One plug feeds the moving carriage of a walking trainer, and behind it the wires part to two legs and a sensor. Please design the housing for that junction.

It sits on a vertical plate. Zero is midway between two M4 threads in the plate, 80 mm apart on a level line. Leg cables leave through a 16 mm hole in the plate, 16 mm below zero. The panel socket (M16 thread, lock nut 19 mm across flats) points up, with its axis 26 mm behind the plate and its seat 32 mm above zero. A terminal block of 40 x 18 x 10 mm goes inside. The sensor's 3 mm lead arrives from the side nearer the carriage's middle, which is the right side seen from behind.

Nothing may stand more than 80 mm behind the plate. The only load is a hand pushing the plug. Surfaces are wiped. Quantity: 100 a year.

A hundred boxes a year don't pay for a mould, so it is printed in PA12, which needs no draft and gives all the holes at once.

The plate itself closes the box, so I leave that side open and need no lid. Outside it is 64 x 64 mm and 48 mm deep. With 2.5 mm walls, that leaves 59 mm of width for the terminal block and the fingers that wire it.

The socket stands in a 16.3 mm hole in the top wall, and its nut has room on every side. A 5 mm hole in the side wall lets in the sensor lead. The cable hole in the plate opens inside the box, so the leg cables are never exposed there.

Two ears, 4 mm thick, reach out to the M4 threads, where a driver gets at the screws from behind. The rear edges are rounded at 3 mm for wiping.

The part in FreeCAD (millimetres):

```python
"""Junction box."""

import FreeCAD as App
import Part
from FreeCAD import Vector

CLEAR = {3: 3.4, 4: 4.5, 5: 5.5, 6: 6.6, 8: 9.0, 10: 11.0, 12: 13.0}


def both(size):
    return (-size, size)


SLIDER_D = 46
BOX_REAR = -SLIDER_D / 2
JUNCTION = (64, 48, 64)
JUNCTION_WALL = 2.5
JUNCTION_EARS = both(40)
SOCKET_Y = 3
X, Y, Z = Vector(1, 0, 0), Vector(0, 1, 0), Vector(0, 0, 1)


def block(wide, deep, high, radius):
    """A box from y = 0, centred in x and z, with its edges along y rounded."""
    box = Part.makeBox(wide, deep, high, Vector(-wide / 2, 0, -high / 2))
    return box.makeFillet(radius, [e for e in box.Edges if abs(e.CenterOfMass.y - deep / 2) < 1e-3])


def oval(wide, high):
    """A slot-shaped face on the xz plane, centred on the origin."""
    r = high / 2
    x = wide / 2 - r
    return Part.Face(Part.Wire([
        Part.LineSegment(Vector(-x, 0, -r), Vector(x, 0, -r)).toShape(),
        Part.Arc(Vector(x, 0, -r), Vector(x + r, 0, 0), Vector(x, 0, r)).toShape(),
        Part.LineSegment(Vector(x, 0, r), Vector(-x, 0, r)).toShape(),
        Part.Arc(Vector(-x, 0, r), Vector(-x - r, 0, 0), Vector(-x, 0, -r)).toShape(),
    ]))


(wide, deep, high), wall = JUNCTION, JUNCTION_WALL

part = block(wide, deep, high, 5)
part = part.makeFillet(3, [e for e in part.Edges if abs(e.CenterOfMass.y - deep) < 1e-3])
ears = oval(2 * JUNCTION_EARS[1] + 14, 14).extrude(Vector(0, 4, 0))
part = part.fuse(ears).removeSplitter()
part = part.cut(block(wide - 2 * wall, deep - wall, high - 2 * wall, wall))

for x in JUNCTION_EARS:
    part = part.cut(Part.makeCylinder(CLEAR[4] / 2, 4, Vector(x, 0, 0), Y))
part = part.cut(Part.makeCylinder(16.3 / 2, high, Vector(0, SOCKET_Y - BOX_REAR, 0), Z))
part = part.cut(Part.makeCylinder(5 / 2, wide, Vector(-wide, deep / 2, -high / 4), X))

result = part.removeSplitter()
Part.show(result)
```
